This housing joins a powered arm brace's upper bar to the forearm's axle. Ten a year, one each. Datum: elbow axis; x forward, y up the arm, z outward from the bar's outer face (mm).

- Bar 20 × 4, end at y = 29, M3 holes at y = 45 and 57.
- Two bearings 28 × 7, from z = −15.5 and −5.5.
- Tendons pull 590 N along y at z = 16.5.
- Forearm parts turn above z = 3, ahead of x = −31. Beyond 40 mm from the axis they also reach lower: a 3 mm bar, from z = 0, comes to x = 20.5 at +60°.
- Their 6 mm dowel, radius 26, reaches z = −5. Stop it at −90° and +60° against 1.5 kN. A removable block, entered from behind, shortens flexion.
- Return spring, 41 mean diameter, 1.4 wire, z = −6 to 1; fixed leg at 34°.
- Wire guard's 1.5 mm legs at (−35, 6) and (−28, 16.2).
- Encoder holder behind the bearings, screws at y = ±18.5; 7.4 mm cable leaves upward.
- Closed by a cover towards the arm.

The tendons pull well outside the bearings, whose centres are 10 mm apart. The outer one therefore carries 590 × 28.5 / 10 = 1.7 kN. Its boss has a 3.5 mm wall and stands on a thick floor, on ribs and on a beam that runs to the bar's socket.

With so many pockets and ten a year, the housing is printed in a tough resin, hollow from the arm's side with 2 mm walls, 1.7 mm beside the dowel's groove. Both bearings share one bore, finished by milling from the back, so they line up. A 1 mm lip at its outer end keeps them in.

The dowel runs in a 6.6 mm groove. The extension end takes the stop load on a solid buttress 18 mm deep, with a 3 mm root radius against cracking. The last part of the groove is open to the back for the removable block. The spring lies in a ring pocket round the boss. The screws of cover, encoder holder and block go into glued inserts.

CAD program (FreeCAD, mm):

```python
"""Elbow housing."""

import math
import FreeCAD as App
import Part
from FreeCAD import Vector

FLEXION, ELBOW_RANGE = 50, 150
LEAST_LIMIT = 90
BAR_W = 20
BAR_T = 4
UPPER_BAR = (29, 234)
BAR_SCREWS = (45, 57)  # their tips show in the housing's face
PLAY, GLUE_GAP = 0.2, 0.1  # between a print and what slides, or is glued, into it
HOUSING_REAR, HOUSING_FRONT, HOUSING_TOP, HUB_R = -47, 20, 63, 31
RIDGE_X, RIDGE_Z, RIDGE_TOP, RIDGE_R = -31.6, 11, 61, (24, 32)
FLOOR_Z = 2.5
BACK_Z = -20
WALL = 2
SOCKET_BACK = -8
BEARING_D = 28
BEARING_W = 7
BEARINGS_Z, LIP_D = (-15.5, -5.5), 25
BOSS_R, BOSS_Z, HUB_FLOOR_Z, HUB_RIBS = 17.5, -18, -9, (-140, -90, -40, 0)
BEAM_W, BEAM_Y, BEAM_T = (40, 26), (8, 24, 34), 2.8  # a solid beam under the spring takes the tendons' overhung pull from the boss to the bar's socket
SPRING_R, SPRING_WIRE, SPRING_PITCH, SPRING_TURNS, SPRING_BEND = 20.5, 1.4, 1.8, 3.25, 2.8  # 0.05 to 0.27 Nm; at the flexion stop it clears the boss by 0.7
SPRING_TOP = 0.5
SPRING_LEGS = (4, 10.5)
SPRING_POCKET_R, SPRING_POCKET_Z, SPRING_POCKET_ROOT = 22.9, -6.3, 1.2
STOP_R, STOP_GROOVE_W, STOP_GROOVE_Z, STOP_BLOCK = 26, 6.6, -5.5, 25
STOP_LEAD, STOP_HORN, STOP_ROOT, STOP_ROOT_Z = 15, 2.5, 3, -6.8  # the extension stop has a blunt horn and a round root, on a buttress that begins so many degrees before it
LIMIT_HORN, LIMIT_SCREW = 4, (19.3, 25)  # the limit block begins so many degrees past the dowel's centre; its screw's radius and angle
COVER_POSTS, POST_D = ((-41.5, -8), (-39, 44), (15, 58), (10, -24.5)), 7.5
INSERT_D, INSERT_L = 3.5, 4
CABLE_PORT = (-21, -5)
CABLE_PORT_D = 8
BOARD_SCREW_R = 18.5
DOWEL_D = 6
KEEPER_D, KEEPER_BEND, KEEPER_SUNK, KEEPER_POST_D = 1.5, 2.5, 7, 5
KEEPER_RETURN = (18, 142)
KEEPER_LEAD = 2
KEEPER_REAR = (-35, 6)
KEEPER_GAP = 0.3
SPRING_LEG_R = math.hypot(SPRING_R, SPRING_BEND)
SPRING_LEG_TURN = math.degrees(math.atan2(SPRING_BEND, SPRING_R))
SPRING_FOOT_ANGLE = FLEXION + 90 - 2 * SPRING_LEG_TURN - 360 * SPRING_TURNS
SPRING_FOOT_Z = SPRING_TOP - SPRING_PITCH * SPRING_TURNS - SPRING_BEND - SPRING_LEGS[0]
KEEPER_R = HUB_R + KEEPER_GAP + KEEPER_D / 2
ORIGIN = Vector(0, 0, 0)
# centres of the ridge's rounded corners, and where the upper one meets RIDGE_X
RIDGE_LOW = Vector(HOUSING_REAR + RIDGE_R[0], -HUB_R + RIDGE_R[0], 0)
RIDGE_HIGH = Vector(HOUSING_REAR + RIDGE_R[1], RIDGE_TOP - RIDGE_R[1], 0)
RIDGE_HIGH_START = math.degrees(math.acos((RIDGE_X - RIDGE_HIGH.x) / RIDGE_R[1]))


def polar(radius, angle, z=0.0):
    return Vector(radius * math.cos(math.radians(angle)), radius * math.sin(math.radians(angle)), z)


def outline(*arcs):
    """A face within arcs (centre, radius, start, end) and the lines that join them."""
    points = [[centre + polar(radius, angle) for angle in (start, (start + end) / 2, end)]
              for centre, radius, start, end in arcs]
    edges = []
    for i, (a, b, c) in enumerate(points):
        following = points[(i + 1) % len(points)][0]
        edges.append(Part.Arc(a, b, c).toShape())
        if (following - c).Length > 1e-6:
            edges.append(Part.makeLine(c, following))
    return Part.Face(Part.Wire(edges))


def prism(face, bottom, top):
    return face.translated(Vector(0, 0, bottom)).extrude(Vector(0, 0, top - bottom))


def cylinder(radius, bottom, top, x=0, y=0):
    return Part.makeCylinder(radius, top - bottom, Vector(x, y, bottom))


def circles(shape, z):
    """The circular edges that lie at a height."""
    return [e for e in shape.Edges if isinstance(e.Curve, Part.Circle) and abs(e.BoundBox.ZMax - z) < 0.01]


def sector(inner, outer, start, end):
    """Part of a ring about the origin."""
    return outline((ORIGIN, outer, start, end), (ORIGIN, inner, end, start))


def slot(a, b, width):
    """A slot between two centres."""
    angle = math.degrees(math.atan2(b.y - a.y, b.x - a.x))
    return outline((b, width / 2, angle - 90, angle + 90), (a, width / 2, angle + 90, angle + 270))


def turned(*profile):
    """A solid about z from (radius, z) corners."""
    points = [Vector(r, 0, z) for r, z in profile]
    return Part.Face(Part.makePolygon(points + points[:1])).revolve(ORIGIN, Vector(0, 0, 1), 360)


def ridge_outline():
    low_end = 360 - math.degrees(math.acos((RIDGE_X - RIDGE_LOW.x) / RIDGE_R[0]))
    return outline((RIDGE_HIGH, RIDGE_R[1], RIDGE_HIGH_START, 180), (RIDGE_LOW, RIDGE_R[0], 180, low_end))


def housing_outline():
    neck = math.degrees(math.acos((HOUSING_FRONT + 5) / (HUB_R + 5)))
    return outline(
        (ORIGIN, HUB_R, -90, neck),
        (polar(HUB_R + 5, neck), 5, neck + 180, 180),
        (Vector(HOUSING_FRONT - 5, HOUSING_TOP - 5, 0), 5, 0, 90),
        (Vector(RIDGE_X + 2.5, HOUSING_TOP - 2.5, 0), 2.5, 90, 180),
        (RIDGE_HIGH, RIDGE_R[1], RIDGE_HIGH_START, 180),
        (RIDGE_LOW, RIDGE_R[0], 180, 270),
    )


def stop_groove():
    end = math.degrees((STOP_GROOVE_W - DOWEL_D) / 2 / STOP_R)
    first, last = -90 + end, ELBOW_RANGE - 90 - end
    return outline(
        (ORIGIN, STOP_R + STOP_GROOVE_W / 2, first, last),
        (polar(STOP_R, last), STOP_GROOVE_W / 2, last, last + 180),
        (ORIGIN, STOP_R - STOP_GROOVE_W / 2, last, first),
        (polar(STOP_R, first), STOP_GROOVE_W / 2, first + 180, first + 360),
    )


def stop_hollow():
    """The extension end of the stops' groove, and the spring's pocket beside it."""
    first = -90 + math.degrees((STOP_GROOVE_W - DOWEL_D) / 2 / STOP_R)
    start, end = -90 - STOP_BLOCK, -90 + STOP_LEAD
    # the horn's round touches the pocket's wall and the groove's end
    horn_r, reach = SPRING_POCKET_R + STOP_HORN, STOP_GROOVE_W / 2 + STOP_HORN
    horn_angle = first - math.degrees(math.acos((STOP_R**2 + horn_r**2 - reach**2) / (2 * STOP_R * horn_r)))
    stop, horn = polar(STOP_R, first), polar(horn_r, horn_angle)
    towards = math.degrees(math.atan2(stop.y - horn.y, stop.x - horn.x))
    plan = outline(
        (ORIGIN, STOP_R + STOP_GROOVE_W / 2, first, end),
        (ORIGIN, BOSS_R, end, start),
        (ORIGIN, SPRING_POCKET_R, start, horn_angle),
        (horn, STOP_HORN, horn_angle + 180, towards),
        (stop, STOP_GROOVE_W / 2, towards + 180, first + 360),
    )
    hollow = prism(plan, STOP_ROOT_Z, FLOOR_Z)
    at_stop = [e for e in circles(hollow, STOP_ROOT_Z) if abs(e.Curve.Radius - BOSS_R) > 0.01]
    hollow = hollow.makeFillet(STOP_ROOT, at_stop)
    at_boss = [e for e in circles(hollow, STOP_ROOT_Z) if abs(e.Curve.Radius - BOSS_R) < 0.01]
    return hollow.makeFillet(SPRING_POCKET_ROOT, at_boss)


def limit_window():
    """The last part of the stops' groove, which is open to the arm's side."""
    part = sector(BOSS_R, HUB_R, LEAST_LIMIT - 90 + LIMIT_HORN - 0.5, 90)
    return prism(stop_groove(), BACK_Z, STOP_GROOVE_Z).common(prism(part, BACK_Z, STOP_GROOVE_Z))


def keeper_feet():
    """Where the keeper's legs enter the ridge and the floor."""
    return Vector(*KEEPER_REAR, RIDGE_Z), polar(KEEPER_R, KEEPER_RETURN[1], FLOOR_Z) + polar(KEEPER_BEND + KEEPER_LEAD, KEEPER_RETURN[1] + 90)


foot = polar(SPRING_LEG_R, SPRING_FOOT_ANGLE)
skin, (wide, narrow) = FLOOR_Z - WALL, BEAM_W
ridge = ridge_outline()
housing = prism(housing_outline(), BACK_Z, FLOOR_Z).fuse(prism(ridge, FLOOR_Z, RIDGE_Z)).removeSplitter()

# hollow from the arm's side
room = prism(housing_outline().makeOffset2D(-WALL), BACK_Z, skin)
housing = housing.cut(room.cut([cylinder(POST_D / 2, BACK_Z, skin, *p) for p in COVER_POSTS]))
room = prism(ridge.makeOffset2D(-WALL), skin, RIDGE_Z - WALL)
housing = housing.cut(room.cut([cylinder(POST_D / 2, skin, RIDGE_Z - WALL, *p) for p in COVER_POSTS])).removeSplitter()

# the bearings' boss, on a thick floor, on ribs to the walls and on a beam to the bar's socket
corners = [(0, 0), (wide / 2, BEAM_Y[0]), (wide / 2, BEAM_Y[1]), (narrow / 2, BEAM_Y[2]), (narrow / 2, HOUSING_TOP - 1),
           (narrow / 2 - BEAM_T, HOUSING_TOP - 1), (narrow / 2 - BEAM_T, BEAM_Y[2]), (0, BEAM_Y[2]), (0, 0)]
beam = prism(Part.Face(Part.makePolygon([Vector(x, y, 0) for x, y in corners])), BOSS_Z, skin)
ribs = [Part.makeBox(HUB_R - 1, WALL, skin - BOSS_Z, Vector(0, -WALL / 2, BOSS_Z)).rotated(ORIGIN, Vector(0, 0, 1), angle)
        for angle in HUB_RIBS]
boss = beam.multiFuse([
    beam.mirror(ORIGIN, Vector(1, 0, 0)),
    *ribs,
    cylinder(BOSS_R, BOSS_Z, skin),
    cylinder(POST_D / 2 + WALL / 2, BOSS_Z, skin, 0, -BOARD_SCREW_R),
]).removeSplitter()
housing = housing.fuse(boss).removeSplitter()
housing = housing.fuse(cylinder(SPRING_POCKET_R + WALL, HUB_FLOOR_Z, skin)).removeSplitter()
socket = Part.makeBox(BAR_W + WALL, HOUSING_TOP - BOSS_R - 1, skin - SOCKET_BACK, Vector(-(BAR_W + WALL) / 2, BOSS_R, SOCKET_BACK))
housing = housing.fuse(socket).removeSplitter()
stop_floor = sector(BOSS_R, HUB_R - 1, -90 - STOP_BLOCK, ELBOW_RANGE - 90 + STOP_BLOCK)
housing = housing.fuse(prism(stop_floor, STOP_GROOVE_Z - WALL, skin)).removeSplitter()

# posts for the keeper's legs and for the limit block's screw
for leg in keeper_feet():
    housing = housing.fuse(cylinder(KEEPER_POST_D / 2, leg.z - KEEPER_SUNK - WALL / 2, leg.z - WALL, leg.x, leg.y)).removeSplitter()
for leg in keeper_feet():
    housing = housing.cut(cylinder(KEEPER_D / 2 + GLUE_GAP, leg.z - KEEPER_SUNK, leg.z, leg.x, leg.y))
limit_screw = polar(*LIMIT_SCREW)
housing = housing.fuse(cylinder(POST_D / 2, BACK_Z, HUB_FLOOR_Z, limit_screw.x, limit_screw.y)).removeSplitter()

# the upper bar's socket and screws, and the cable's port
housing = housing.cut(Part.makeBox(BAR_W + PLAY, HOUSING_TOP, BAR_T + PLAY, Vector(-(BAR_W + PLAY) / 2, UPPER_BAR[0], -BAR_T)))
for y in BAR_SCREWS:
    housing = housing.cut(cylinder((3 + PLAY) / 2, SOCKET_BACK, FLOOR_Z, 0, y))
housing = housing.cut(Part.makeCylinder(CABLE_PORT_D / 2, WALL + 1, Vector(CABLE_PORT[0], HOUSING_TOP, CABLE_PORT[1]), Vector(0, -1, 0)))

# the spring's pocket, and the groove whose ends stop the elbow
pocket = cylinder(SPRING_POCKET_R, SPRING_POCKET_Z, FLOOR_Z).cut(cylinder(BOSS_R, SPRING_POCKET_Z, FLOOR_Z))
root = [e for e in circles(pocket, SPRING_POCKET_Z) if abs(e.Curve.Radius - BOSS_R) < 0.01]
housing = housing.cut(pocket.makeFillet(SPRING_POCKET_ROOT, root)).removeSplitter()
middle = polar(SPRING_LEG_R - 0.2, SPRING_FOOT_ANGLE + SPRING_LEG_TURN / 2)
housing = housing.cut(prism(slot(middle * 2 - foot, foot, SPRING_WIRE + 0.6), SPRING_POCKET_Z - SPRING_BEND + 1, SPRING_POCKET_Z))
housing = housing.cut(cylinder(SPRING_WIRE / 2 + 0.3, SPRING_FOOT_Z, SPRING_POCKET_Z, foot.x, foot.y)).removeSplitter()
groove = prism(stop_groove(), STOP_GROOVE_Z, FLOOR_Z)
opening = prism(sector(SPRING_R, STOP_R, -93, ELBOW_RANGE - 87), STOP_GROOVE_Z, FLOOR_Z)  # open to the spring's pocket
housing = housing.cut(groove.fuse(opening).removeSplitter()).removeSplitter()
housing = housing.cut(limit_window()).removeSplitter()
buttress = sector(BOSS_R, HUB_R - 1, -90 - STOP_BLOCK, -90 + STOP_LEAD)  # the extension stop's buttress
housing = housing.fuse(prism(buttress, BEARINGS_Z[0], FLOOR_Z)).removeSplitter()
housing = housing.cut(stop_hollow()).removeSplitter()

# a seat for the encoder's holder, one bore for both bearings, and the inserts' holes
rim, seat = BEARINGS_Z[0], BEARINGS_Z[1] + BEARING_W
holder = cylinder(BEARING_D / 2 + 1.5 + PLAY, BOSS_Z, rim).fuse(
    prism(slot(Vector(0, -BOARD_SCREW_R, 0), Vector(0, BOARD_SCREW_R, 0), 6 + 2 * PLAY), BOSS_Z, rim)).removeSplitter()
housing = housing.cut(holder)
housing = housing.cut(turned((0, rim), (BEARING_D / 2 + 0.3, rim), (BEARING_D / 2, rim + 0.3), (BEARING_D / 2, seat), (LIP_D / 2, seat), (LIP_D / 2, FLOOR_Z), (0, FLOOR_Z)))
for x, y, z in [(0, side * BOARD_SCREW_R, rim) for side in (-1, 1)] + [(*p, BACK_Z) for p in COVER_POSTS] + [(limit_screw.x, limit_screw.y, BACK_Z)]:
    housing = housing.cut(cylinder((INSERT_D + GLUE_GAP) / 2, z, z + INSERT_L + 1.5, x, y))

result = housing.removeSplitter()
Part.show(result)
```
